A vacuum chamber with its door and drive, about 35 kg together, stands on four tubular legs above a 2 mm sheet deck. Design the base that joins the legs to the frame.

Origin: deck surface, under the middle of the door's seal plane; x right, y back.
- The legs are 16 mm across, at x = -80 and 136, y = 17 and 165. Each takes an M6 screw from below.
- Two frame rails, 40 mm wide, run front to back under the deck at x = ±127. M8 bolts come up through them at y = 50 and 140, and end 8 mm above the deck.
- A 28 mm pump pipe at (-36, 68), with a side branch reaching forward to y = 29, must pass down through the base. So must a heater connection at (48, 68), cables at x = ±98 and a gas line at (-54, 106), whose foot below the deck reaches left to x = -139.5.

A housing limits you to x = ±178 and y from 7 to 202. Quantity: 30 a year.

Legs and rails don't line up, so the base has to bridge them. A flat plate of S235 does this, laser cut to 350 x 190 mm, then tapped, countersunk and painted.

Its thickness is 8 mm, because the M8 bolts end 8 mm above the deck. They fill the whole thread and don't stand out on top. The leg screws are countersunk from below, as the plate lies flat on the deck.

One opening of 207 x 108 mm passes pipe, connection, cables and gas line together. It begins at y = 27, so the pipe's branch clears it by 2 mm. On the left it begins at x = -102: held 40 mm to the left while it is raised to the legs, the plate clears the gas line's foot by 2.5 mm.

That leaves a front strip 19 mm wide beside the left leg. The door hangs in front of the legs and swings out to the left, so this leg bears more than a quarter of the weight. Even the whole weight is only 343 N, 27 mm from the rail's edge: 343 x 27/(19 x 8²/6) = 46 MPa, which is little for this steel with its yield point of 235 MPa.

The model, in OpenSCAD:

```openscad
// Plinth.

$fn = 96;

PLINTH_W = 350;
PLINTH_T = 8;
PLINTH_Y = [8, 198];
PLINTH_RAIL_OFF = 127;
PLINTH_BOLT_Y = [50, 140];
SERVICE_X = [-102, 105];  // opening in plinth and deck
SERVICE_Y = [27, 135];
ROOM_X = 28;
LEG_AT = [for (x = [-108, 108], y = [17, 165]) [ROOM_X + x, y]];
BOTH = [-1, 1];
CLEAR = 6.6;  // clearance hole for M6
eps = 0.01;

// A rectangle from us[0] to us[1] and vs[0] to vs[1] with rounded corners.
module span(us, vs, radius) {
    translate([us[0], vs[0]])
        offset(r = radius)
            offset(delta = -radius)
                square([us[1] - us[0], vs[1] - vs[0]]);
}

module drill(d, points, depth) {
    for (p = points)
        translate([p[0], p[1], -eps])
            cylinder(d = d, h = depth + 2 * eps);
}

// Holes for ISO 10642 screws, with the heads at the underside.
module countersink(thread, clear, points, depth) {
    drill(clear, points, depth);
    for (p = points)
        translate([p[0], p[1], -eps])
            cylinder(r1 = 1.12 * thread + eps, r2 = thread / 2, h = 0.62 * thread + eps);
}

module plinth() {
    difference() {
        linear_extrude(PLINTH_T)
            difference() {
                span([-PLINTH_W / 2, PLINTH_W / 2], PLINTH_Y, 4);
                span(SERVICE_X, SERVICE_Y, 8);
            }
        drill(8, [for (s = BOTH, y = PLINTH_BOLT_Y) [s * PLINTH_RAIL_OFF, y]], PLINTH_T);
        countersink(6, CLEAR, LEG_AT, PLINTH_T);
    }
}

plinth();
```
